Dust must not follow a moving arm into its housing. Design what closes the window round it, travels along and pulls a pleated curtain on each side.

Datum: the carriage plate's front lower edge, x rearward, z up, y from the arm's middle.

- Carriage plate: M3 threads from below at x 3, y ±25. M4 screw tips may show at x 5, y ±17.
- Arm: 40 wide, z 27 to 52. Support below: 30 wide, z 6 to 16; a belt runs between.
- A 3 mm lead passes at y 23, z 13.
- Housing panel: rear face at x -14.3.
- Curtains: 12 mm deep, x -12.8 to -0.8, glued on. Their tracks leave z -5 to 59 free.
- Rubber wiper: 40 wide, glued in front, z 52 to 57.5.
- At each end of travel the housing's side is 45 mm from the arm's middle; a folded curtain takes 10.

2,000 a year.

Nothing here carries more than a curtain's pull, so 1.2 mm DC01 is enough, laser-cut, bent and blackened.

The face runs 0.8 mm behind the panel. Its opening is 42 mm wide and ends 1 mm above the arm, so it clears the arm by 1 mm; beside support and belt, gaps remain. Low down it widens to 52 mm over a height of 12 mm, which lets the lead through. The 5.5 mm strip above the opening takes the wiper.

Both sides turn back 12.7 mm and give the curtains a glued face over most of their depth. Overall the mask is 66 mm wide. Half of that plus a folded curtain is 43 mm, inside the 45 available.

A foot runs back under the carriage plate to the two M3 screws. Its middle is cut away over 40 mm, which leaves two ears and keeps it off the M4 tips. The sides are bent first, then the foot.

CAD program (CadQuery, mm):

```python
"""Window mask. The brief's datum, the carriage plate's front lower edge, lies at x = 14.5, z = 130 here; y is the same."""

import math

import cadquery as cq

BOTH = (-1, 1)
CLEAR = {3: 3.4, 4: 4.5, 5: 5.5, 6: 6.6}
BED_T = 10
FOOT_H = 17
BED_TOP = FOOT_H + BED_T
SHEET_T = 1.2
PANEL_X = -1
TRACK_W = 15
PLEAT_DEEP = 12
TRACK_X = PANEL_X + SHEET_T + TRACK_W / 2
BLOCK_H = 16
UPRIGHT_H = 77
BEAM_T = 10
BEAM_Z = BED_TOP + UPRIGHT_H
BEAM_TOP = BEAM_Z + BEAM_T
PLATE_FRONT = 14.5
PLATE_T = 6
PLATE_Z = BEAM_TOP + BLOCK_H
MASK_X, MASK_W, MASK_TOP, MASK_FOOT, MASK_PLAY, MASK_LEAD_WAY = 1, 66, 188.5, 19.5, 1, (52, 12)
MASK_SCREWS = [(17.5, s * 25) for s in BOTH]
SUPPORT_Z = PLATE_Z + PLATE_T
ARM_Z = 174
ARM_T = 8
CHANNEL_W = 40
ARM_TOP = ARM_Z + ARM_T


def flange(root, out, turn, width, height, t):
    """A square bend of inner radius t with its leg. root: the middle of the flat's edge, on the bend's outer side; height is measured from that side."""
    plane = cq.Plane(origin=root, xDir=out, normal=cq.Vector(*out).cross(cq.Vector(*turn)))
    c = math.sqrt(0.5)
    return (
        cq.Workplane(plane)
        .moveTo(0, 0)
        .threePointArc((2 * t * c, 2 * t * (1 - c)), (2 * t, 2 * t))
        .lineTo(2 * t, height)
        .lineTo(t, height)
        .lineTo(t, 2 * t)
        .threePointArc((t * c, t * (2 - c)), (0, t))
        .close()
        .extrude(width / 2, both=True)
    )


wide, sill, low = MASK_W - 4 * SHEET_T, SUPPORT_Z - MASK_PLAY / 2, PLATE_Z + SHEET_T
mask = (
    cq.Workplane("YZ", origin=(MASK_X, 0, (low + MASK_TOP) / 2))
    .rect(wide, MASK_TOP - low)
    .extrude(SHEET_T)
)
for w, h in ((CHANNEL_W + 2 * MASK_PLAY, ARM_TOP + MASK_PLAY - sill), MASK_LEAD_WAY):
    mask = mask.cut(
        cq.Workplane("YZ", origin=(MASK_X, 0, sill + h / 2))
        .rect(w, h)
        .extrude(SHEET_T)
        .edges("|X")
        .fillet(MASK_PLAY)
    )

mask = mask.union(flange((MASK_X, 0, low), (0, 0, -1), (1, 0, 0), wide, MASK_FOOT, SHEET_T))
for s in BOTH:
    mask = mask.union(
        flange((MASK_X, s * wide / 2, (low + MASK_TOP) / 2), (0, s, 0), (1, 0, 0), MASK_TOP - low, TRACK_X + PLEAT_DEEP / 2 - MASK_X, SHEET_T)
    )

foot_plane = cq.Workplane("XY", origin=(0, 0, PLATE_Z))
mask = mask.cut(foot_plane.pushPoints(MASK_SCREWS).circle(CLEAR[3] / 2).extrude(-SHEET_T))
# room for the tips of the Y support's screws
mask = mask.cut(
    foot_plane.center(PLATE_FRONT + MASK_FOOT / 2, 0)
    .rect(MASK_FOOT, CHANNEL_W)
    .extrude(-SHEET_T)
    .edges("|Z")
    .fillet(MASK_PLAY)
)

result = mask
```
